The cab of our toy excavator needs a roof, 50,000 a year. Take the middle of the cab's top face as datum, x right and y forward. That face is flat, 66 mm wide and 50 mm long, with 2 mm of ABS under it. It has two 3.2 mm through holes at x ±22, y 0. Nothing else touches the roof.

Children will pick the toy up by it, so allow 12 N upward. It is the part seen most from above, and it should look like the roof of a real site machine. It may overhang the cab all round. We cannot paint it. Indoor use and dry sand.

I make it an ABS moulding in the body colour, because ABS on ABS can be solvent-cemented and no screw head then shows. Two 3.1 mm pegs, 3 mm long, fill the 3.2 mm holes with a cement gap. In the 2 mm wall they offer about 39 mm² of joint, so 12 N is only 0.3 MPa.

A band 5.7 mm high stands on the cab and tapers 1° inward toward it. Above it lies a 1.3 mm eaves plate, 68.6 mm wide with a bowed front edge, which throws a shadow line over the windows. Bowed likewise and 2.5 mm thick, the band's front wall would hang clear in front of the cab. That would leave a slot up to 2.7 mm wide, through which sand gets into the hollow, and the plate would sink above walls so thick. So the front wall runs straight, with its inside at y 24.1 on the cab, as the rear one's is at y -24.1. The outsides of all four walls lie at x ±32.4 and y ±25 at the plate. That leaves them 1 mm thick at the plate and 0.8 mm at the foot, which stands wholly on the cab; with a lean of 7° the foot would be only 0.2 mm thick. The underside is hollowed, and so is a raised hatch on top, to avoid thick spots that would sink. Solid roots of the pegs, 4 mm thick under a 1.6 mm top, and solid lamp blocks, 2.9 mm deep under the 1.3 mm plate, would both leave sink marks in the face seen most. So each peg has a 1.8 mm core hole from below, 8.4 mm deep, which leaves 10 mm² of peg in all and 1.2 MPa at 12 N. Each lamp block stands far enough back for its front to hang under the plate; 0.9 mm farther forward, it would jut up to 0.8 mm out past the plate's edge. It is hollowed from behind and below, to a front and two ends 0.9 mm thick at the plate, with 1° of draft inside and out; with 7° on their outsides, they would thin to 0.3 mm at the bottom. The hatch's slopes are 1.6 mm thick; a hollow 1.2 mm narrower on every side would leave them 2.6 mm. The pegs' roots reach up into the plate beyond that hollow, so that it has no undercut above them.

Twelve short ribs lie before and behind the hatch, eight small studs stand on its sloping sides, and two lamp blocks sit under the front edge. All of these taper or stand upright, so the mould opens straight up and down without slides.

The model, in CadQuery:

```python
"""Roof. Z points up; the middle of the cab's top face, the brief's datum, lies at (0, -120, 161)."""

import math
import cadquery as cq

THIN = 1.6
DRAFT = 1
FINE = 0.6
THIN_COVE = THIN / 2
GLUE_GAP = 0.1
PEG = 2.2
CAB_TOP = 161
EAVES = 166.7
ROOF_PEGS = [(-22, -120), (22, -120)]


def tan(degrees):
    return math.tan(math.radians(degrees))


def rounded(width, length, radius, y, z):
    """A rectangle with round corners, centred at (0, y), at a height."""
    return (
        cq.Workplane("XY", origin=(0, y, z))
        .sketch()
        .rect(width, length)
        .vertices()
        .fillet(radius)
        .finalize()
    )


eaves, top = EAVES, EAVES + 1.3
plan = [(-34.3, -91), (-34.3, -147), (34.3, -147), (34.3, -91), (0, -84.5)]
plate = (
    cq.Sketch()
    .polygon([*plan, plan[0]])
    .vertices("<X or >X")
    .fillet(1)
    .reset()
    .vertices(">Y")
    .fillet(150)
    .reset()
)
band = rounded(64.8, 50, 2, -120, eaves).extrude(CAB_TOP - eaves, taper=DRAFT)  # at the plate; its foot stands wholly on the cab
hatch = rounded(43, 30, 3, -118, top).extrude(3.2, taper=35)

room = (
    rounded(63, 48.2, 1.2, -120, CAB_TOP - 0.01)
    .extrude(top - THIN - CAB_TOP + 0.01, taper=DRAFT)
    .faces(">Z")
    .edges()
    .fillet(THIN_COVE)
)
hatch_room = (
    rounded(41.4, 28.4, 3.5, -118, top - THIN - 0.01)
    .extrude(2 * THIN + 0.01, taper=35)
    .faces(">Z")
    .edges()
    .fillet(THIN_COVE)
)

roof = (
    cq.Workplane("XY", origin=(0, 0, eaves))
    .placeSketch(plate)
    .extrude(top - eaves)
    .union(band)
    .union(hatch)
    .cut(room)
    .cut(hatch_room)
)

for y, length in ((-138.75, 9.5), (-97.5, 9)):
    ribs = (
        cq.Workplane("XY", origin=(0, y, top))
        .rarray(6, 1, 6, 1)
        .rect(2.8, length)
        .extrude(1.4, taper=25)
    )
    roof = roof.union(ribs)

# lamps
lamp_room = (
    cq.Workplane("XY", origin=(0, 0, CAB_TOP + 1.4))
    .polyline([(13, -94.5), (26, -94.5), (26, -89.5), (13, -88)])
    .close()
    .offset2D(-0.83)  # at the bottom; it runs out behind the lamp
    .extrude(eaves - CAB_TOP - 1.4, taper=DRAFT)
)
lamp = (
    cq.Workplane("XY", origin=(0, 0, eaves + 0.5))
    .polyline([(13, -90.9), (26, -92.4), (26, -89.5), (13, -88)])
    .close()
    .extrude(CAB_TOP + 1.5 - eaves - 0.5, taper=DRAFT)
    .cut(lamp_room)
)
roof = roof.union(lamp).union(lamp.mirror("YZ"))

studs = (
    cq.Workplane("XY", origin=(0, -118, top + 0.3))
    .rarray(40.6, 6, 2, 4)
    .circle(1.6 / 2)
    .extrude(2.3)
)
roof = roof.union(studs)

# The pegs' roots end inside the plate, clear of the hatch's hollow; their core holes are 1.8 mm wide at the mouth
root_length = top - 0.4 - CAB_TOP
root_radius = (PEG + 1.7) / 2
core_length = top - THIN - (CAB_TOP - 3)
core_radius = 1.62 / 2
root = cq.Solid.makeCone(root_radius, root_radius + root_length * tan(FINE), root_length)
core = cq.Solid.makeCone(core_radius + core_length * tan(FINE), core_radius, core_length)
pegs = (
    cq.Workplane("XY", origin=(0, 0, CAB_TOP - 3))
    .pushPoints(ROOF_PEGS)
    .circle((PEG + 1 - GLUE_GAP) / 2)
    .extrude(3)
)
for x, y in ROOF_PEGS:
    roof = roof.union(cq.Workplane(obj=root.translate(cq.Vector(x, y, CAB_TOP))))
roof = roof.union(pegs)
for x, y in ROOF_PEGS:
    roof = roof.cut(cq.Workplane(obj=core.translate(cq.Vector(x, y, CAB_TOP - 3))))

result = roof
```
